Design the shaft of a servo motor: 11.3 N m peak, 6,000 rpm, 4,000 a year. Positions are measured rearwards from the motor's mounting face.

- Output: plain end 14 k6, from −30 to 0, with an M5 centre hole. It takes 400 N across its middle and 100 N pushing inwards.
- Lip seal for 16 mm, within 0 to 7.3. It goes on from the front, over a fitting sleeve that covers the step up from 14 mm.
- Bearing 6203, bore 17, at 11 to 23; bearing 6201, bore 12, at 172 to 182. Both must be fixed lengthwise on the shaft.
- Rotor core and two balance discs, punched or turned bore 20, at 40 to 126. They go on from the rear and pass on the full torque.
- Brake hub, bore 17, at 142 to 155, with a 5 x 5 x 12 key; it must slide 1 mm either way for setting.
- Encoder spindle, 1:10 taper, 7.8 mm across at the shaft's rear end (192) and 8 mm long. An M4 screw reaching 16 mm in draws it home, and an M5 screw pushing on the socket's floor frees it.

Assembly decides the steps. From a 22 mm collar the diameters fall both ways: 17, 16 and 14 to the front; 20, 19, 17 and 12 to the rear. Every piece slides over the seats beyond its own.

Stress is low. Torque gives 21 MPa in the 14 mm end, and bending about 27 MPa at the front bearing (400 N × 32 mm on 17 mm). C45 is enough, and it can be hardened locally where the seal's lip runs. That track is 1 mm smaller than the bearing's seat, so fitting the bearing does not scratch it.

A straight knurl, ground to 20.1 mm over its crests, grips the core and discs. Each bearing sits between a shoulder and a circlip. The brake's seat is 0.02 mm under 17 mm, so the hub slides, and its end forms the rear bearing's shoulder.

The taper socket leaves a 2.1 mm wall in the 12 mm end. Its floor is countersunk for the jacking screw. The shaft is turned from both ends, then ground between centres. Only the front end has a 60° centre of its own; at the rear, a 1:10 plug with a centre in it sits in the socket, so that the taper's rim is not bruised.

CAD program (OpenSCAD, mm):

```openscad
// Shaft.

$fn = 96;
eps = 0.01;

LEAD = 0.5;  // lead-in chamfer
PRESS = 0.1;  // interference on punched or knurled faces
SEAT_FIT = 0.005;  // interference of the k5 bearing seats
PITCH = [[4, 0.7], [5, 0.8]];
FRONT_BEARING = [17, 40, 12];  // 6203, clearance C3: bore, outside, width
FRONT_BEARING_AT = 11;
REAR_BEARING = [12, 32, 10];  // 6201, clearance C3
REAR_BEARING_AT = 172;
SEAL_BORE = 16;
TRACK_L = 8;  // the seal's track is smaller than the bearing's seat, so that the bearing passes clear over it
FRONT_CIRCLIP = 16.2;  // DIN 471: groove
REAR_CIRCLIP = 11.5;
CIRCLIP_SLOT = 1.1;
STACK_AT = 43;
STACK_L = 80;
CORE_BORE = 20;
DISC_T = 3;
END_D = 14;  // shaft end 14 k6 x 30, DIN 748; centre hole M5, DIN 332
END_L = 30;
CENTRE_D = 8.1;
CENTRE_TAP = 12.5;
CENTRE_DRILL = 17;
COLLAR_D = 22;
NECK_D = 19;
SHAFT_END_AT = 192;  // the encoder's taper lies behind the rear bearing
KEY_W = 5;
KEY_L = 12;
KEY_SUNK = 3;
TAPER_D = 7.8;
TAPER = 0.1;
SOCKET_L = 9.5;
SOCKET_TAP = 18;
SOCKET_DRILL = 21;
SOCKET_SINK = 4.4;  // the encoder's back-off screw bears in the countersink
HUB_AT = 142;
HUB_BORE = 17;
HUB_L = 13;
HUB_PLAY = 0.02;  // the hub slides on its key until the gap is right, and a set screw holds it there
HUB_TRAVEL = 1;

// The point at a distance from one corner towards another; corners are [diameter, z].
function toward(corner, other, distance) =
    let (share = distance / norm([(other[0] - corner[0]) / 2, other[1] - corner[1]]))
    [corner[0] + (other[0] - corner[0]) * share, corner[1] + (other[1] - corner[1]) * share];

// A turned outline with its chamfers cut: plain corners [diameter, z].
function broken(outline) =
    let (n = len(outline))
    [for (k = [0 : n - 1])
        let (c = outline[k])
        each len(c) > 2
            ? [toward(c, outline[(k + n - 1) % n], c[2]), toward(c, outline[(k + 1) % n], c[2])]
            : [c]];

// Half of a turned section, revolved about z.
module turned(outline) {
    rotate_extrude()
        polygon([for (c = broken(outline)) [c[0] / 2, c[1]]]);
}

module groove(root, z0, z1) {
    turned([[root, z0], [root + 5, z0], [root + 5, z1], [root, z1]]);
}

// A tapped hole from z = 0 down: thread, tap drill and its 140 degree point.
module tapped_hole(size, tapped, drilled) {
    core = size - lookup(size, PITCH);
    turned([[0, eps], [size, eps], [size, -tapped], [core, -tapped], [core, -drilled],
            [0, -drilled - core / 2 * tan(20)]]);
}

FRONT_HUB_END = FRONT_BEARING_AT + FRONT_BEARING[2];
CORE_END = STACK_AT + STACK_L + DISC_T;
REAR_CLIP_AT = REAR_BEARING_AT + REAR_BEARING[2];
FRONT_JOURNAL = FRONT_BEARING[0] + SEAT_FIT;
REAR_JOURNAL = REAR_BEARING[0] + SEAT_FIT;
HUB_SEAT_D = HUB_BORE - HUB_PLAY;
END_SEAT_D = END_D + SEAT_FIT;
KNURL_D = CORE_BORE + PRESS;  // over the ground crests of a straight knurl, which keys laminations and balance discs
KEY_AT = HUB_AT + HUB_L / 2;
KEY_FLOOR = HUB_BORE / 2 - KEY_SUNK;

// Corners [diameter, z, chamfer], from the front to the rear.
SHAFT_FRONT = [
    [0, -END_L],
    [END_SEAT_D, -END_L, 0.8],
    [END_SEAT_D, 0],
    [SEAL_BORE, 0, 0.3],
    [SEAL_BORE, TRACK_L],
    [FRONT_JOURNAL, TRACK_L, 0.3],
    [FRONT_JOURNAL, FRONT_HUB_END],
    [COLLAR_D, FRONT_HUB_END, 0.3],
    [COLLAR_D, STACK_AT - DISC_T]
];
SHAFT_REAR = [
    [KNURL_D, STACK_AT - DISC_T],
    [KNURL_D, CORE_END + 0.5],
    [NECK_D, CORE_END + 3],
    [NECK_D, HUB_AT - HUB_TRAVEL, 0.3],
    [HUB_SEAT_D, HUB_AT - HUB_TRAVEL],
    [HUB_SEAT_D, REAR_BEARING_AT, 0.3],
    [REAR_JOURNAL, REAR_BEARING_AT],
    [REAR_JOURNAL, SHAFT_END_AT, LEAD],
    [0, SHAFT_END_AT]
];
SHAFT_SOCKET = [
    [0, SHAFT_END_AT + eps],
    [TAPER_D + 0.6, SHAFT_END_AT + eps],
    [TAPER_D + 0.6, SHAFT_END_AT],
    [TAPER_D - 0.3 * TAPER, SHAFT_END_AT - 0.3],
    [TAPER_D - SOCKET_L * TAPER, SHAFT_END_AT - SOCKET_L],
    [SOCKET_SINK, SHAFT_END_AT - SOCKET_L],
    [0, SHAFT_END_AT - SOCKET_L - SOCKET_SINK / 2]
];

module centre_hole() {
    translate([0, 0, -END_L])
        rotate([180, 0, 0])
            tapped_hole(5, CENTRE_TAP, CENTRE_DRILL);
    turned([[0, -END_L - eps], [CENTRE_D, -END_L - eps], [CENTRE_D, -END_L],
            [0, -END_L + CENTRE_D / 2 / tan(30)]]);
}

module encoder_socket() {
    turned(SHAFT_SOCKET);
    translate([0, 0, SHAFT_END_AT])
        tapped_hole(4, SOCKET_TAP, SOCKET_DRILL);
}

module keyway() {
    translate([KEY_FLOOR, 0, KEY_AT])
        rotate([0, 90, 0])
            linear_extrude(KEY_W)
                hull()
                    for (side = [-1, 1])
                        translate([side * (KEY_L - KEY_W) / 2, 0])
                            circle(d = KEY_W);
}

difference() {
    turned(concat(SHAFT_FRONT, SHAFT_REAR));
    groove(FRONT_CIRCLIP, FRONT_BEARING_AT - CIRCLIP_SLOT, FRONT_BEARING_AT);
    groove(REAR_CIRCLIP, REAR_CLIP_AT, REAR_CLIP_AT + CIRCLIP_SLOT);
    centre_hole();
    encoder_socket();
    keyway();
}
```
